Two of these screws hold the armrest on each banjo, 4,000 a year, and a dealer tightens them with a spanner. Each draws a leg of S355 steel 2.5 mm thick and 12 mm high, with a 5.8 mm hole, toward a 4 mm bar tapped M4, with two 3.5 mm wires, 37.6 mm apart, gripped between them, so that the bar spans 6 to 10 mm from the leg's outer face; the rim lies only 0.8 mm beyond. The clamp must not slide along the wires under 50 N at a friction of 0.15, although sheet and wire together vary by 0.28 mm, and a heavy hand must not bend the leg.

About 0.3 N·m on an M4 thread gives some 350 N. With friction on both sides of the wires, 2 × 0.15 × 350 = 105 N, twice what the clamp must hold.

To limit how far a heavy hand can bend the leg, the screw has a 5.5 mm shoulder that passes through the leg's hole and stops on the bar. It is 5.6 mm long, so it stands 0.4 mm clear when the parts first touch. That is more than the 0.28 mm scatter, so even thin sheet is clamped before the shoulder lands.

But the shoulder lands too late to keep the leg straight. A leg 12 mm high bends most at its hole, which leaves 12 − 5.8 = 6.2 mm of its height, and yields there at about 4 × 355 × (6.2 × 2.5² / 6) / 37.6 = 244 N, or 0.2 N·m. By then it has bent only some 244 × 37.6³ / (48 × 210,000 × 12 × 2.5³ / 12) = 0.08 mm, and the thicker bar 0.02 mm, so a heavy hand on a plain spanner bends such a leg for good a quarter of the way through the 0.4 mm. A gap under 0.1 mm would be lost in the scatter, so no fixed shoulder can do both. Even the 350 N that the clamp is meant to have is too much for it. So the screw isn't to be made until the leg's designer has made the leg 20 mm high between the wires, which leaves 14.2 mm at the hole and lets it bear 244 × 14.2 / 6.2 = 559 N. The bar stays 12 mm high, as the head's ring lies only 3 mm above it. In place of a plain spanner, the dealer uses a torque driver with a 7 mm socket, set to 0.3 N·m. Even if a slippery thread turns that into 30% more pull, 455 N, the higher leg stays straight. A plain spanner still fits the screw, and a heavy hand on it can bend even the higher leg before the shoulder lands.

A relief 3 mm in diameter and 1.2 mm long lets the thread be cut cleanly up to the shoulder; it works at 350 / 7.1 = 49 MPa. The tip ends at 9.9 mm, inside the bar, and can't touch the rim.

The screw is turned from 7 mm hexagon bar in free-cutting steel and chromed. The bar itself forms the head, 9 mm long, with its end chamfered.

The part in CadQuery (millimetres):

```python
"""Clamp screw."""

import cadquery as cq

HOOK_D = 3.5
LEG_T = 2.5
CLAMP_AF, CLAMP_HEAD, CLAMP_SHOULDER, CLAMP_DRAW, CLAMP_THREAD = 7, 9, 5.5, 0.4, 4.3  # the screw's shoulder stands CLAMP_DRAW clear of the bar, and limits how far the leg can bend; a torque driver set to 0.3 N·m keeps it straight only if it is 20 mm high


def turned(*corners):
    return cq.Workplane("XZ").polyline(corners).close().revolve(360, (0, 0, 0), (0, 1, 0))


CLAMP_GRIP, CLAMP_RELIEF = LEG_T + HOOK_D - CLAMP_DRAW, (3, 1.2)

(core, relief), tip = CLAMP_RELIEF, -CLAMP_GRIP - CLAMP_THREAD
screw = (
    cq.Workplane("XY")
    .polygon(6, CLAMP_AF, circumscribed=True)
    .extrude(CLAMP_HEAD)
    .rotate((0, 0, 0), (0, 0, 1), 30)
    .intersect(turned((0, 0), (CLAMP_AF / 2 - 1 + CLAMP_HEAD, 0), (CLAMP_AF / 2 - 1, CLAMP_HEAD), (0, CLAMP_HEAD)))
    .union(turned((0, tip), (1.6, tip), (2, tip + 0.4), (2, -CLAMP_GRIP - relief), (core / 2, -CLAMP_GRIP - relief), (core / 2, -CLAMP_GRIP), (CLAMP_SHOULDER / 2, -CLAMP_GRIP), (CLAMP_SHOULDER / 2, 0), (0, 0)))
)

result = screw
```
